On a rover's axle, two ball bearings (15 × 32 × 9 mm) sit at the ends of a 77 mm housing, each flush with its end face. A nut on the axle clamps both inner rings with up to 10 kN, and something has to stand between them so that the clamping doesn't load the balls. That is this part. The axle is 14.99 mm there. The inner rings' faces reach out to about 20.4 mm, and the seals and outer rings beyond must not be touched. The housing's bore between the bearings is 28 mm. The part turns with the axle and sees no dirt. Four a year.

The length follows from the bearings: 77 − 2 × 9 = 59 mm. It must be faced square, since a skewed end would bend the axle when the nut is tightened.

A plain 6061 tube does the job. The outside is 19.05 mm, a stock bar size that needs no turning and stays inside the 20.4 mm of the inner rings, clear of the seals. The bore is reamed to 15.08 mm, so it slides over the axle with 0.09 mm of play and stays central.

Both ends have 0.3 mm chamfers, inside and out, so that no burr gets under a ring. The ring of contact left is 15.7 to 18.45 mm, or 74 mm². At 10 kN it bears 135 MPa, about half of what 6061-T6 stands, so steel isn't needed.

The model, in build123d:

```python
"""Bearing spacer."""

from build123d import *

B6002 = (15, 32, 9)
ARM_W = 70
HOUSING_T = 4
HOUSING_NOSE = 3
HOUSING_Z = (-ARM_W / 2 - HOUSING_T, ARM_W / 2 + HOUSING_NOSE)
SPACER_D, SPACER_BORE = 19.05, 15.08
UP = (Align.CENTER, Align.CENTER, Align.MIN)
outside = SPACER_D
bore = SPACER_BORE
length = HOUSING_Z[1] - HOUSING_Z[0] - 2 * B6002[2]
edge = 0.3

with BuildPart() as part:
    Cylinder(outside / 2, length, align=UP)
    Hole(bore / 2)
    if edge:
        chamfer(part.edges().filter_by(GeomType.CIRCLE), edge)

result = part.part
```
